- Job: carries the axle of one driven wheel on a 19 kg lobby robot, so that the gear motor's shaft doesn't bear the weight.
- Datum: the flat face against the motor's bracket; distances run outward along the axle.
- Motor: a 22 mm pilot stands 2 mm past the datum. Four M3 threads lie on a 28 mm circle behind the bracket.
- Axle: 16 mm across from 3 mm on, stepping down at 21 mm to an 8 mm journal that ends at 35 mm. Two 608 bearings (8 x 22 x 7) fill the journal.
- An M4 set screw at 10 mm ties axle to motor shaft, and is fitted once this part is on the motor.
- Wheel: its hub bears on the outer bearing's inner ring. Its dished side leaves 42 mm across round the outer end, and 4.5 mm beyond that end for washers and screw heads.
- Load: 186 N in a 3 g knock, up to 56 mm out.
- Indoor dust and hair.
- 9,000 a year.

The two bearings sit side by side, so the overhang decides their load. The outer one takes 186 × (56 - 24.5) / 7 = 837 N, against about 1,370 N static for a 608.

A round sleeve does the whole job and is turned from aluminium tube. The 14 mm deep bearing seat is 0.01 mm under size for a light press. At the other end a recess 22.06 mm across centres the housing on the motor's pilot. Between them a 19 mm bore clears the axle by 1.5 mm all round.

Four 3.4 mm holes run the full 35 mm, so long screws clamp housing, bracket and motor together. Large washers under their heads can overlap the bearing's outer ring and keep it in. An outside of 36 mm leaves 2.3 mm beyond each hole and still enters the wheel's dish. A 5 mm side hole at 10 mm lets the set screw and its key in after assembly.

The model, in build123d:

```python
"""Bearing housing."""

import math
from build123d import *

CLEAR_M3 = 3.4
MOTOR_R = 101
MOTOR_PCD = 28
MOTOR_PILOT = 22
BRACKET_T = 3
HOUSING_D, HOUSING_L, HOUSING_BORE, KEY_HOLE = 36, 35, 19, 5
WHEEL_BEARING = (8, 22, 7)  # 608
AXLE_R = 107
AXLE_SCREW_Z = 7
TIGHT = 0.01
X = Vector(1, 0, 0)


def rod(at, way, d, length, draft=0):
    """A round feature that starts d across and widens by its draft."""
    plane = Plane(origin=at, z_dir=way)
    if draft:
        return Solid.make_cone(d / 2, d / 2 + length * math.tan(math.radians(draft)), length, plane)
    return Solid.make_cylinder(d / 2, length, plane)


def section(points):
    """Half section of a round piece, as radius and height; a third number rounds that corner."""
    with BuildSketch(Plane.XZ) as sketch:
        Polygon(*(p[:2] for p in points), align=None)
        for r, z, radius in (p for p in points if len(p) > 2):
            fillet(sketch.vertices().sort_by_distance((r, z, 0))[0], radius)
    return sketch.sketch


MOTOR_SCREWS = [polar(MOTOR_PCD / 2, a) for a in range(45, 360, 90)]


def holes(plane, *groups):
    """Round holes on a plane, as (diameter, centres)."""
    with BuildSketch(plane) as sketch:
        for d, centres in groups:
            with Locations([tuple(c)[:2] for c in centres]):
                Circle(d / 2)
    return sketch.sketch


HOUSING_SEAT = (WHEEL_BEARING[1] - TIGHT) / 2
HOUSING_SECTION = [(MOTOR_PILOT / 2 + 0.5, 0), (HOUSING_D / 2 - 0.5, 0), (HOUSING_D / 2, 0.5), (HOUSING_D / 2, HOUSING_L - 0.5), (HOUSING_D / 2 - 0.5, HOUSING_L), (HOUSING_SEAT + 0.4, HOUSING_L), (HOUSING_SEAT, HOUSING_L - 0.4),
                   (HOUSING_SEAT, HOUSING_L - 2 * WHEEL_BEARING[2]), (HOUSING_BORE / 2, HOUSING_L - 2 * WHEEL_BEARING[2]), (HOUSING_BORE / 2, 3), (MOTOR_PILOT / 2 + 0.03, 3), (MOTOR_PILOT / 2 + 0.03, 0.5)]
KEY_HOLE_Z = AXLE_R + AXLE_SCREW_Z - MOTOR_R - BRACKET_T

with BuildPart() as housing:
    revolve(section(HOUSING_SECTION), Axis.Z)
    extrude(holes(Plane.XY, (CLEAR_M3, MOTOR_SCREWS)), HOUSING_L, mode=Mode.SUBTRACT)
    add(rod((0, 0, KEY_HOLE_Z), X, KEY_HOLE, HOUSING_D), mode=Mode.SUBTRACT)  # the axle's set screw goes in here

result = housing.part
```
